An exhaust box runs across the back of a wet bench and gathers acid mist from three bays. It needs a top and a bottom.

Heights are from the floor, x from the bench's middle.
- Front of the box: a PP wall with air slots from z 670 to 840, and three round vents of 25 mm, centred at z 842 and x -780, -180 and 420.
- Back of the box: a PP plate 1680 wide, from z 640 to 870, whose inner face is 188 mm behind that wall.
- End plates stand between top and bottom.
- Steel posts begin at x ±848, and a steel rail runs above with its underside at z 873.
- The suction inside reaches 600 Pa.
- Acid condensate collects on the bottom, which must be tight.
- 24 pieces a year, counting tops and bottoms.

Top and bottom see the same span and suction, so one plate does for both: PP sheet, 1680 × 188 × 10 mm, welded along all its edges.

The width of 188 mm fills the space between wall and back. The length matches the back plate and leaves 8 mm to the steel post at each end.

With its outer face level with the back plate's edge, the bottom's inner face lies at z 650 and the top's at z 860. Both keep 20 mm from the air slots, which leaves room for a weld bead. The round vents reach z 854.5, only 5.5 mm under the top, so there the bead inside the box may reach at most 5 mm down the wall. The top stays 3 mm under the rail.

Across 188 mm, 600 Pa bends a 10 mm plate with about 0.16 MPa, so no ribs are needed. The thickness serves the weld more than the load. A panel saw cuts it.

CAD program (FreeCAD, mm):

```python
"""Plenum plate, top or bottom of the exhaust box. Here z is from the plate's underside, not the floor, and y runs back from the slotted wall."""

import FreeCAD as App
import Part
from FreeCAD import Vector

PLENUM_W = 1680
PLENUM_L = 188
PLENUM_T = 10

result = Part.makeBox(PLENUM_W, PLENUM_L, PLENUM_T, Vector(-PLENUM_W / 2, 0, 0))
Part.show(result)
```
